Two fans stand side by side in an open-topped tray. Air they have already moved can leak back around and through their frames. This part blocks those paths at the intake side.

Datum: tray centreline x, fan mid-height y.
- Fan frames: 40 x 40 mm at x ±20.8; intake radius 19.1 mm, of which at most 5% may be covered.
- Tray: inner walls at x ±45, floor at y −20. The bay's roof lies just above y 20.
- The fans are held by M3 screws at y −16, x ±4.8 and ±36.8, against tabs that leave 0.8 mm behind the frames. Some of that must stay free for lowering the fans in. The frames' upper screw holes, 3.5 mm wide at y 16, stay empty.
- Motor leads leave the left fan at its top, 9.2 to 13 mm left of its axis, and the right fan at its right side, y 9.2 to 13. Three 0.9 mm lamp leads pass close along the right fan's outer side, above mid-height. All are laid in from above, with plugs already fitted.
- Pressure 570 Pa; UL 94 V-0. 50,000 a year.

The leaks lie in one plane, so one flat film across both fans can close them, all but the gap under the bay's roof and the openings for the leads. Polycarbonate, V-0 and 0.5 mm thick, leaves 0.3 mm of the 0.8 mm for lowering the fans in. It is self-adhesive and cut on a steel-rule die. 

The film reaches to 0.15 mm from each wall and down to the floor. Each intake has a rounded mouth, 19.2 mm from the axis at its sides, just clear of the duct. Below, a 3 mm web covers up to 2.1 mm of the duct's edge; clear of it, the web would be under 1 mm.

Both mouths are open at the top, because leads with plugs on them could not be threaded through closed holes. On the right the opening is a 2 mm slot, into which the leads are laid one by one. It extends 1.05 mm past the frame, enough for the lamp's 0.9 mm leads. A mouth open across its whole top would also uncover the right fan's empty screw hole at x 36.8, y 16. Through its 3.5 mm, 570 Pa could drive 0.18 l/s back, about 1% of the fan's 15 l/s. So a tab of the film covers this hole and ends at y 13, above the motor leads. It hangs on a 2 mm web over the mouth, which covers up to 1.1 mm of the duct's edge. Both webs together cover about 3.6% of the right intake, within the 5% allowed. Only adhesive holds the tab, but through the hole the air pushes on it with just 0.0055 N. Four 3.5 mm holes let the fan screws through, so the film is clamped as well as stuck.

CAD program (FreeCAD, mm):

```python
"""Baffle."""

import math
import FreeCAD as App
import Part
from FreeCAD import Vector

W = 92
T = 1
GAP = 0.15  # between edges that butt
FAN = 40
FAN_HOLES = 32
FAN_X = 20.8
FAN_HOLE = 3.5
CHANNEL = (8, 9.2, 13)
BAFFLE_T, BAFFLE_WEB, MOUTH_R, LEAD_WAY = 0.5, 3, 19.2, 1.05  # film on the fans' inlet faces against air running back
LABEL_R = 0.8
COVER, BRIDGE = 3, 2  # tab round the axis of the right fan's empty screw hole, and the web that carries it


def baffle_outline():
    """Corners and their radii, about the fans' mid-height. The two mouths are open at the top, the right one by a slot, where the leads are laid in."""
    wall, top, low, flat = W / 2 - T - GAP, FAN / 2, BAFFLE_WEB - FAN / 2, MOUTH_R * math.tan(math.pi / 8)
    slant, neck, round_r = MOUTH_R + flat, CHANNEL[2], 0.75 * MOUTH_R
    lower = [(MOUTH_R, -flat, round_r), (slant + low, low, round_r)]
    upper = [(neck, top, LABEL_R), (neck, slant - neck, LABEL_R), (MOUTH_R, flat, round_r)]
    leads = [(top + LEAD_WAY, top, LABEL_R), (top + LEAD_WAY, CHANNEL[1], LABEL_R), (MOUTH_R, CHANNEL[1], LABEL_R)]
    inner = [(-x, y, r) for x, y, r in reversed(upper + lower)]
    right, left = ([(wall, -top, T), (wall, top, LABEL_R), *[(FAN_X + x, y, r) for x, y, r in outer + lower + inner]] for outer in (leads, upper))
    under, side = top - BRIDGE, FAN_HOLES / 2 + COVER
    tab = [(under - slant, under, round_r), (slant - under, under, round_r), (slant - neck, neck, LABEL_R), (side, neck, LABEL_R), (side, top, COVER)]
    # web and tab take the place of the right mouth's last two corners
    return right[:-2] + [(FAN_X + x, y, r) for x, y, r in tab] + [(-x, y, r) for x, y, r in reversed(left)]


BAFFLE_HOLES = [(fan + side * FAN_HOLES / 2, -FAN_HOLES / 2) for fan in (-FAN_X, FAN_X) for side in (-1, 1)]

points = [Vector(x, y, 0) for x, y, radius in baffle_outline()]
baffle = Part.Face(Part.makePolygon(points + points[:1])).extrude(Vector(0, 0, BAFFLE_T))
for x, y, radius in baffle_outline():
    corner = Vector(x, y, BAFFLE_T / 2)
    edge = min(baffle.Edges, key=lambda e: e.CenterOfMass.distanceToPoint(corner))
    baffle = baffle.makeFillet(radius, [edge])
baffle = baffle.cut([Part.makeCylinder(FAN_HOLE / 2, BAFFLE_T, Vector(x, y, 0)) for x, y in BAFFLE_HOLES])

result = baffle
Part.show(result)
```
